- Links escape wheel and balance in a small clock. It swings 8.5° each way, 180 beats a minute, day and night.
- Datum: its arbor's axis. The arbor's seat is 1.52 mm in diameter and 0.7 mm long.
- Escape wheel: axis at (0, 9.1). It acts on two hardened pins of 0.4 mm, held by this part 5.6 mm from the datum at 31° and 149°.
- Balance: axis at (0, -12), staff 1.7 mm in diameter. Its 1.0 mm impulse pin circles at a radius of 2 mm and must enter, push and leave this part.
- A 0.6 mm guard pin stands at (0, -8.7).
- Two fixed 1 mm pins at (±2.08, -6.5) end the swing.
- The wheel pushes with about 0.01 N, so weight costs swing.
- Dry, indoors. 1,500 a year.

With a push of 0.01 N, strength is no issue; lightness and true positions are. The lever is 0.8 mm brass sheet, cut to a blank. Its four holes are reamed in one jig, and fork, horns and flanks are then milled from those holes, since a cut edge alone would not place them well enough.

Seats for the pins are 0.01 mm under their size, and the arbor's is 0.02 mm under. Two arms, 1.4 mm wide, reach the pallet pins.

The shank is 1.2 mm wide, so its straight flanks meet the fixed pins at 8.5°. Beyond them it widens to 2.4 mm for the fork. The slot is 1.08 mm wide, giving the impulse pin 0.08 mm of play, and its round bottom lies 0.15 mm beyond the pin's deepest point. Short horns flank the mouth and pass the balance staff with 0.19 mm to spare.

CAD program (CadQuery, mm):

```python
"""Pallet lever. Fork, horns and banking flanks are milled from the reamed holes."""

import cadquery as cq
from math import cos, hypot, radians, sin

wheel_t = 0.8
pin_d = 0.6
pin_grip = 0.01  # for pins of m6
pin_seat_d = pin_d - pin_grip
pallet_reach = (5.6, 31)  # radius and bearing of a pin from the lever's arbor
pallet_pin = (0.4, 2.5)  # diameter, length
lever_seat_d = 1.5
lever_shank = 1.2
guard_reach = 8.7
fork_slot = (9.35, 10.44, 1.08)  # bottom, mouth, width; on the banking the impulse pin clears its corner by 0.22
fork_horn = (0.8, 1.2, 0.45)  # inner and outer half width at the tip, length
milled_r = 0.52  # inside corners at hub and waist


def polar(radius, angle):
    return (radius * cos(radians(angle)), radius * sin(radians(angle)))


def limb(reach, angle, width):
    """A strip with round ends about the arbor and a point at the given reach and bearing."""
    return (
        cq.Workplane("XY")
        .center(*polar(reach / 2, angle))
        .slot2D(reach + width, width, angle)
        .extrude(wheel_t)
    )


pallet_angles = [180 - pallet_reach[1], pallet_reach[1]]
pallet_pins = [polar(pallet_reach[0], angle) for angle in pallet_angles]
guard_pin = (0, -guard_reach)
lever_holes = [([(0, 0)], lever_seat_d), (pallet_pins, pallet_pin[0] - pin_grip), ([guard_pin], pin_seat_d)]
lever_hub_r = 1.8


def lever_blank():
    """Two pallet arms toward +y; shank and fork toward -y."""
    (bottom, mouth, slot), (inner, outer, horn) = fork_slot, fork_horn
    waist = -7.4
    half = [
        (lever_shank / 2, 0),
        (lever_shank / 2, waist),
        (outer, -9),
        (outer, -mouth - horn),
        (inner, -mouth - horn),
        (slot / 2, -mouth),
        (slot / 2, -bottom - slot / 2),
    ]
    other = [(-x, y) for x, y in half[::-1]]
    blank = (
        cq.Workplane("XY")
        .polyline(half)
        .threePointArc((0, -bottom), other[0])
        .polyline(other[1:], includeCurrent=True)
        .close()
        .extrude(wheel_t)
    )
    # the hub's seam lies inside a pallet arm, clear of the milled corners
    hub = (
        cq.Workplane("XY")
        .circle(lever_hub_r)
        .extrude(wheel_t)
        .rotate((0, 0, 0), (0, 0, 1), pallet_reach[1])
    )
    blank = blank.union(hub)
    for angle in pallet_angles:
        blank = blank.union(limb(pallet_reach[0], angle, 1.4))

    def inside_corner(edge):
        c = edge.Center()
        return abs(c.y - waist) < 0.01 or abs(hypot(c.x, c.y) - lever_hub_r) < 0.01

    return blank.edges("|Z").filter(inside_corner).fillet(milled_r)


lever = lever_blank()
for places, d in lever_holes:
    lever = lever.cut(cq.Workplane("XY").pushPoints(places).circle(d / 2).extrude(wheel_t))

result = lever
```
